Two of these hold a shock absorber's top plate under the car's body, so we need 2,400 a year. The plate is 6061-T6 aluminium, 8 mm thick, with a 10.2 mm hole for each; round the hole it has a lobe of 11.5 mm radius. Above the plate come the body panel and, on some cars, a strut brace, together up to 12 mm. Then follows a flange nut M10 x 1.25, 10 mm high, tightened to 45 Nm from above. Nobody can reach the underside at that moment, so the part must neither turn nor drop out when the nut is off. In service it is pulled by up to 2 kN, much less than the nut's own clamp. Expect road salt and spray from below.

Tightening is the worst load: 45/(0.2 × 0.010) = 22.5 kN, or 368 MPa over the thread's 61.2 mm². That calls for alloy steel, 42CrMo4, turned and zinc plated.

The part goes in from below, so a head takes the pull. At 17 mm across it presses on the aluminium with 22,500/144 = 156 MPa. A 14 mm head would give over 300, and the plate yields at 275. The head also stays inside the lobe.

A knurled neck of 10.28 mm presses into the 10.2 hole and stops the stud from turning or falling out. It is 6 mm long and tapers to the thread inside the plate, so nothing stands up under the panel.

The stud rises 28 mm above the plate: 12 for panel and brace, 10 for the nut, and the rest for a tapered tip that finds the hole.

The model, in OpenSCAD:

```openscad
// Stud. Its knurled neck is pressed into the plate from behind.

$fn = 96;

tight = 0.04;  // interference of a press fit, on each side
plate_t = 8;
stud_d = 10;
stud_out = 28;
stud_tip = 7;
stud_hole = 10.2;
stud_head = 17;
stud_head_h = 4;

neck = stud_hole + 2 * tight;
end = plate_t + stud_out;

module stud() {
    rotate_extrude()
        polygon([
            [0, -stud_head_h],
            [stud_head / 2 - 1, -stud_head_h],
            [stud_head / 2, -stud_head_h + 1],
            [stud_head / 2, 0],
            [neck / 2, 0],
            [neck / 2, plate_t - 2],
            [stud_d / 2, plate_t - 1.5],
            [stud_d / 2, end - 2.5],
            [stud_tip / 2, end],
            [0, end]
        ]);
}

stud();
```
